- Clamps a quartz lid to its two hinges from below, so that four screws do not load the quartz at four points.
- In mm from the centre of the bowl that the lid covers; the hinges are on the +x side.
- Screws: four M3 from above, at x 130.3, y ±7.6 and ±39.4. Their tips end 3.5 below the quartz. Loose nuts are ruled out, as one could fall on a wafer.
- A soft pad, 0.5 thick, lies between this part and the quartz.
- Bowl wall: radius 143. The part hangs inside it and swings up with the lid.
- The hinges resist turning with 1.6 N m altogether, and this part has to hold the lid against that.
- Solvent vapour and splashes: acetone, PGMEA, isopropanol, resist.
- One per machine, 200 machines a year.

With no loose nuts allowed, the strip itself carries the threads. It is 3.04 mm thick, so the M3 screws engage 3 mm, six turns, and end flush with its underside.

It hangs over the wafer's bowl among solvents, where a coating could flake and plain steel would rust. I use 316 stainless sheet, laser cut, drilled and tapped in a jig, then tumbled and passivated.

The strip is 10 mm wide, so it bears on the pad up to 5 mm either side of the screws. Against the hinges' 1.6 N m the screws pull with 1,600 / 5 / 4 = 80 N each. Over 3 mm of M3 thread that is about 80 / (π x 2.5 x 3) = 3.4 MPa in shear.

One piece 89 mm long serves both hinges and spreads the clamping between them. Its ends are fully rounded. They clear the bowl's wall by 1.8 mm, where square corners would leave 0.6 mm.

CAD program (CadQuery, mm):

```python
"""Backing strip. The origin is the middle of its underside, which lies at x 130.3, y 0 from the bowl's centre; z points up to the quartz."""

import cadquery as cq

HINGE_R = 143
HINGE_YS = (-23.5, 23.5)
LEAF_HOLE_X, LEAF_HOLE_YS = 12.7, (-15.9, 15.9)
LID_HOLES = [(HINGE_R - LEAF_HOLE_X, y + v) for y in HINGE_YS for v in LEAF_HOLE_YS]
STRIP = (89, 10)
STRIP_T = 3.04


def bore(body, places, d, depth):
    """Flat-bottomed holes."""
    return (
        body.faces(">Z")
        .workplane(origin=(0, 0, 0))
        .pushPoints(places)
        .hole(d, depth)
    )


thickness = STRIP_T
hole = 3

strip = cq.Workplane("XY").slot2D(*STRIP, angle=90).extrude(thickness)
strip = bore(strip, [(0, y) for _, y in LID_HOLES], hole, thickness)

result = strip
```
